A small robot's battery box needs a cover that a teacher can remove with a screwdriver; 3,000 are made a year. Taking the centre of the box's rim as datum, the rim is 77 x 59 mm with 1.6 mm walls, corner radii of 2.8 mm in front and 7 mm behind, and posts for 2.9 mm screws at (±33, 0). The pack, 34.5 mm wide and 54 long, is centred at x = -11.5 with its top 1.1 mm below the rim, and is held down by two 1.5 mm foam strips stuck to the cover at y = ±23, while a socket by the front wall reaches to 1.8 mm below the rim.

The cover is moulded in ABS and follows the box's outline. It is 1.4 mm thick, with its upper edge rounded by 0.6 mm.

A lip locates it inside the walls with 0.25 mm play on each side. The lip is 1.5 mm deep, which leaves 0.3 mm over the socket. It is interrupted at the two screw posts. It also stops short of the pack: there the lip would come within 53.1 mm across and 1.5 mm down, and so press on the ends of a 54 mm pack that lies only 1.1 mm below the rim.

The underside over the pack is therefore flat, and takes the foam. Closing the cover squeezes the strips from 1.5 to 1.1 mm, enough to hold the pack without loading its middle. Two 3.2 mm holes pass the screws.

The model, in build123d:

```python
"""Battery lid. z = 0 lies on the box's rim."""

from build123d import *

DRAFT = 0.75
WALL = 1.6
M3_CLEAR = 3.2
LARGE_BOSS = 5.8
BOX_L = 77
BOX_W = 59
BOX_R = 2.8
BOX_POST_PITCH = 66
BOX_REAR_MORE = 4.2
LID_T = 1.4
LIP_H = 1.5
LIP_T = 1.1
LIP_PLAY = 0.25
PACK, PACK_X = (34.5, 54, 10.6), -11.5  # two 523450 cells with protection board and sleeve; the box leaves them 10% to swell
SIDES = (1, -1)  # the robot's left, then its right


def pair(pitch, y=0):
    return [(side * pitch / 2, y) for side in SIDES]


def rounded(length, width, radius, rear_more=0):
    """A rounded rectangle; its corners at +y may have more radius."""
    with BuildSketch() as outline:
        Rectangle(length, width)
        fillet(outline.vertices().group_by(Axis.Y)[-1], radius + rear_more)
        fillet(outline.vertices().group_by(Axis.Y)[0], radius)
    return outline.sketch


lip = (BOX_L - 2 * (WALL + LIP_PLAY), BOX_W - 2 * (WALL + LIP_PLAY))
with BuildPart() as lid:
    with BuildSketch():
        add(rounded(BOX_L, BOX_W, BOX_R, BOX_REAR_MORE))
    extrude(amount=LID_T, taper=DRAFT)
    fillet(lid.edges().group_by(Axis.Z)[-1], 0.6)
    with BuildSketch():
        add(rounded(*lip, 1.5, BOX_REAR_MORE))
        add(rounded(lip[0] - 2 * LIP_T, lip[1] - 2 * LIP_T, 0.4, BOX_REAR_MORE), mode=Mode.SUBTRACT)
        Rectangle(BOX_L, 2 * LARGE_BOSS, mode=Mode.SUBTRACT)
        with Locations((PACK_X, 0)):  # no lip over the pack
            Rectangle(PACK[0] + 2, BOX_W, mode=Mode.SUBTRACT)
    extrude(amount=-LIP_H)
    with Locations(pair(BOX_POST_PITCH)):
        Hole(M3_CLEAR / 2)

result = lid.part
```
